In a drone's outrunner motor the magnets turn around the outside. This part links magnet ring, shaft and propeller hub.

Depths are measured down from the face on which the hub sits. The steel magnet ring has a 116 mm bore and a 120 mm outside diameter, and its upper edge is at 6 mm. The shaft is 16.04 mm in diameter, with a head 22 mm across and 2.8 mm thick that must not stand above the face. The upper bearing's inner ring, 15 mm bore and 20.4 mm outside, is at 12 mm and has to be held down. Still windings reach up to 10 mm depth between radii of 36 and 52 mm. The hub has four 5.5 mm holes on a 24 × 32 mm rectangle, and its M5 screws reach 6.6 mm below the face. Its two arms point along the 24 mm sides, reach 58 mm from the axis and narrow from 50 to 30 mm.

Peak torque is 14.7 N·m, thrust 324 N either way, and speed 3,814 rpm. Cooling air comes up through the stator, mostly by eight 8 mm holes near its middle, and must get out. We make 1,200 a year.

The bell must run true, so ring seat, shaft bore and hub face are turned from 6061-T6 bar in two chuckings. Vents and threads are milled afterwards.

A 3 mm spigot centres the magnet ring, which is bonded on. The shaft is pressed into a 16 mm bore, and its head sinks into a recess 3 mm deep. A 20 mm boss reaches down to the bearing's inner ring. The disc's underside is at 9 mm, which leaves 1 mm over the windings.

Six vents between radii of 32 and 54 mm let the air out. The hub's arms all but cover two of them. The other four leave about 3,000 mm² open, against 400 mm² in the eight holes that bring the air. The spokes between them are 9 mm wide and about 7 mm thick or more. Torque puts 14.7 / 0.043 / 6 = 57 N on each, which is less than 10 MPa in bending.

The hub screws into four M5 threads in the 9 mm thick centre. Torque thus passes from ring to hub through the bell, and the press fit is spared. The top slopes down to the rim, which saves weight where it turns fastest.

The part in build123d (millimetres):

```python
"""Motor bell. z runs up from the motor's mounting face; the hub sits on the face at z = 46."""

import math
from build123d import *

LEAD_IN = 0.5
BELL_D = 120
MOTOR_H = 46
BASE_TOP = 34
RING_TOP = 40
RING_BORE = 116
BELL_SPIGOT = 3
BELL_TOP_D = 58
SHAFT_HEAD = (22, 3)
BELL_VENTS = 6
BELL_VENT_R = (32, 54)
BELL_BORE = 16
HUB_SCREWS = (24, 32)
UP = Location()


def near(shapes, *points):
    return [shapes.sort_by_distance(point)[0] for point in points]


def rounded(points, radius=0, plane=Plane.XY):
    """A closed outline; radius is one number or one for each corner."""
    radii = radius if isinstance(radius, (list, tuple)) else [radius] * len(points)
    clockwise = sum((b[0] - a[0]) * (b[1] + a[1]) for a, b in zip(points, [*points[1:], points[0]])) > 0
    with BuildSketch(plane) as sketch:
        Polygon(*(points[::-1] if clockwise else points), align=None)
        for point, r in zip(points, radii):
            if r:
                fillet(near(sketch.vertices(), point), r)
    return sketch.sketch


def spun(points, place=UP):
    """The solid of a (radius, z) outline."""
    with BuildPart() as part:
        revolve(rounded(points, plane=Plane.XZ), Axis.Z)
    return place * part.part


def bore(d, start, end, place=UP, lead=LEAD_IN):
    """A bore along z with a lead-in at its mouth, which is at start."""
    way = math.copysign(1, end - start)
    return spun([(0, start), (d / 2 + lead, start), (d / 2, start + way * lead), (d / 2, end), (0, end)], place)


def bell_outline():
    spigot, under = RING_BORE / 2 - 0.02, RING_TOP - BELL_SPIGOT
    return [(10, BASE_TOP), (10, under), (spigot - LEAD_IN, under), (spigot, under + LEAD_IN), (spigot, RING_TOP), (BELL_D / 2, RING_TOP), (BELL_D / 2, RING_TOP + 2),
            (BELL_D / 2 - 3, RING_TOP + 3.5), (BELL_TOP_D / 2, MOTOR_H)]


def bell_vent():
    inner, outer = BELL_VENT_R
    with BuildSketch() as sketch:
        Circle(outer)
        Circle(inner, mode=Mode.SUBTRACT)
        with PolarLocations(outer / 2 + 5, BELL_VENTS, 30):
            Rectangle(outer, 9, mode=Mode.SUBTRACT)
        fillet(sketch.vertices().filter_by(lambda v: abs(v.Y) > 1), 5)
    return sketch.sketch


with BuildPart() as part:
    revolve(rounded([(0, BASE_TOP), *bell_outline(), (0, MOTOR_H)], plane=Plane.XZ), Axis.Z)
    add(bore(BELL_BORE, MOTOR_H - SHAFT_HEAD[1], BASE_TOP), mode=Mode.SUBTRACT)
    add(bore(SHAFT_HEAD[0] + 0.4, MOTOR_H, MOTOR_H - SHAFT_HEAD[1]), mode=Mode.SUBTRACT)
    extrude(bell_vent(), MOTOR_H, mode=Mode.SUBTRACT)
    with GridLocations(*HUB_SCREWS, 2, 2):
        Hole(5 / 2)

result = part.part
```
